- Front half of the shell round a robot's base. The electronics behind it are serviced by drawing it off forwards, while the parts above and below stay.
- Datum: the robot's axis at floor level.
- It stands on a floating ring at x = ±40, 203 ahead, height 83, where screws come up through 4.5 mm holes.
- Above is a collar of radius 250 from height 154, with a lip that hangs to 151 between radii 246.5 and 248.15.
- The rear half begins 0.25 behind the axle line. Its skin has radius 240 at height 83, 245.5 at 127, 249.3 at 131 and 250 at 153.5; its wall is 3.5. On each side it has a countersunk hole for an M3 screw at height 105, 2 degrees behind the axle line, and needs a thread behind it.
- It takes shin and wall contact, about 55 N at the end of the ring's stroke.
- 1,000 a year, visible, wiped daily.

Skin and wall follow the rear half, so that the seam reads as a line: 3.5 mm ABS, moulded and painted. The lower wall leans out by 5.5 mm over 44, which gives the mould ample draft.

The top rim has a rebate 3 deep on its inner side. The collar's lip hangs inside it, with 0.2 of radial play, and nothing hooks when the tub is pulled forwards.

Two lugs 3 mm thick reach in to the ring, with bosses 8 high that are bored 5 mm for M4 inserts. At each side a tab 5 mm thick runs 17 mm past the axle line, 0.1 inside the rear half's wall. It backs that wall up at the seam and takes the M3 insert. Its hole lies across the mould's pull, so it is drilled in a jig, which is cheaper than two slides.

CAD program (CadQuery, mm):

```python
"""Front tub. The robot faces -y."""

import math
import cadquery as cq

WALL = 3.5
LIP, LAP, LAP_PLAY = 1.65, 3, 0.2  # lap joint between two shells
BASE_R = 250
BUMPER_WALL = 3
GUIDE_Y = 203
TUB_SCREW_X = 40
TUB_Z, SEAM_Z, SEAM_GAP = 83, 154, 0.5
TUB_TOP = SEAM_Z - SEAM_GAP
TUB = [(234, TUB_Z), (240, TUB_Z, 2), (245.5, 127, 3), (249.3, 131, 4), (BASE_R, TUB_TOP)]
TAB_ANGLE, TAB_Z, TAB_TOP, TAB_L, TAB_T, TUB_BOSS_H = 92, 105, 115, 17, 5, 8  # the tub parts at its sides


def sin(degrees):
    return math.sin(math.radians(degrees))


def cos(degrees):
    return math.cos(math.radians(degrees))


def tan(degrees):
    return math.tan(math.radians(degrees))


def outline(corners):
    """A sketch through corners (x, y) or (x, y, blend radius)."""
    sketch = cq.Sketch().face(cq.Wire.makePolygon([cq.Vector(c[0], c[1], 0) for c in corners], close=True))
    for x, y, *blend in corners:
        if blend and blend[0] > 0:
            sketch = sketch.reset().vertices(cq.selectors.NearestToPointSelector((x, y, 0))).fillet(blend[0])
    return sketch.reset()


def inset(corners, depth, least=0.5):
    """The same run of corners, moved to its left by depth."""
    ways = [cq.Vector(b[0] - a[0], b[1] - a[1], 0).normalized() for a, b in zip(corners, corners[1:])]
    moved = []
    for corner, a, b in zip(corners, [ways[0], *ways], [*ways, ways[-1]]):
        reach = depth / (1 + a.dot(b))
        blend = max(corner[2] - math.copysign(1, a.cross(b).z) * depth, least) if len(corner) > 2 else 0
        moved.append((corner[0] - (a.y + b.y) * reach, corner[1] + (a.x + b.x) * reach, blend))
    return moved


def wall_line(corners, depth, least=0.5):
    """The inside of a shell's wall, with no blend under least: an upright end keeps its height, so that rims are flat."""
    line = inset(corners, depth, least)
    for end, near in ((0, 1), (-1, -2)):
        run, rise = (corners[near][k] - corners[end][k] for k in (0, 1))
        if abs(rise) > abs(run):
            line[end] = (line[end][0] + (corners[end][1] - line[end][1]) * run / rise, corners[end][1])
    return line


def shell(corners, wall):
    profile = outline(corners + wall_line(corners, wall)[::-1])
    return cq.Workplane("XZ").placeSketch(profile).revolve(360, (0, 0, 0), (0, 1, 0))


TUB_SPOTS = [(-TUB_SCREW_X, -GUIDE_Y), (TUB_SCREW_X, -GUIDE_Y)]
TUB_LEAN = math.degrees(math.atan2(TUB[2][0] - TUB[1][0], TUB[2][1] - TUB_Z))
TAB_GAP, TAB_FOOT = 0.1, TUB_Z + WALL + 1


def tab_plane(angle):
    """A plane on the tub's sloping skin, so many degrees from the front: its normal points outward."""
    radius = TUB[1][0] + (TAB_Z - TUB_Z) * tan(TUB_LEAN)
    return cq.Plane(
        origin=(radius * sin(angle), -radius * cos(angle), TAB_Z),
        xDir=(cos(angle), sin(angle), 0),
        normal=(cos(TUB_LEAN) * sin(angle), -cos(TUB_LEAN) * cos(angle), -sin(TUB_LEAN)),
    )


def tub_wall(depth, thickness, corners):
    """A stretch of the tub's sloping wall at each side, so far under its skin, within corners (y, z)."""
    stretch = cq.Workplane("YZ").polyline(corners).close().extrude(BASE_R, both=True)
    return shell(wall_line([TUB[1][:2], TUB[2][:2]], depth), thickness).intersect(stretch)


# lugs that stand on the floating ring
lugs = (
    cq.Workplane("XY", origin=(0, 0, TUB_Z))
    .pushPoints([(x, y - 20) for x, y in TUB_SPOTS])
    .slot2D(60, 20, 90)
    .extrude(BUMPER_WALL)
    .intersect(cq.Workplane("XY", origin=(0, 0, TUB_Z)).circle(TUB[0][0] + 3).extrude(BUMPER_WALL))
)

# The rebate that takes the lip.
lap_seat = (
    cq.Workplane("XY", origin=(0, 0, TUB_TOP - LAP))
    .circle(BASE_R - WALL + LIP + LAP_PLAY)
    .circle(BASE_R - WALL - 2)
    .extrude(LAP + 1)
)

front = cq.Workplane("XY", origin=(0, -260, 0)).box(520, 260 - SEAM_GAP / 2, SEAM_Z, centered=(True, False, False))

tub = shell(TUB, WALL).union(lugs).cut(lap_seat).intersect(front)

for x, y in TUB_SPOTS:
    boss = cq.Solid.makeCone(5.3, 5, TUB_BOSS_H - 1, cq.Vector(x, y, TUB_Z + 1))
    tub = tub.union(cq.Workplane(obj=boss))
tub = tub.cut(cq.Workplane("XY", origin=(0, 0, TUB_Z)).pushPoints(TUB_SPOTS).circle(5 / 2).extrude(TUB_BOSS_H))

tub = tub.union(
    tub_wall(
        WALL - 1,
        TAB_T + TAB_GAP + 1,
        [(-6.5, TUB_Z), (-SEAM_GAP / 2, TUB_Z), (-SEAM_GAP / 2, TAB_TOP), (-4.5, TAB_TOP)],
    )
)
tub = tub.union(
    tub_wall(WALL + TAB_GAP, TAB_T, [(-3, TAB_FOOT), (TAB_L + 1, TAB_FOOT), (TAB_L, TAB_TOP), (-3, TAB_TOP)])
)

for side in (-1, 1):
    bore = cq.Workplane(tab_plane(side * TAB_ANGLE)).workplane(offset=1).circle(4 / 2).extrude(-(WALL + TAB_T + 2))
    tub = tub.cut(bore)

result = tub
```
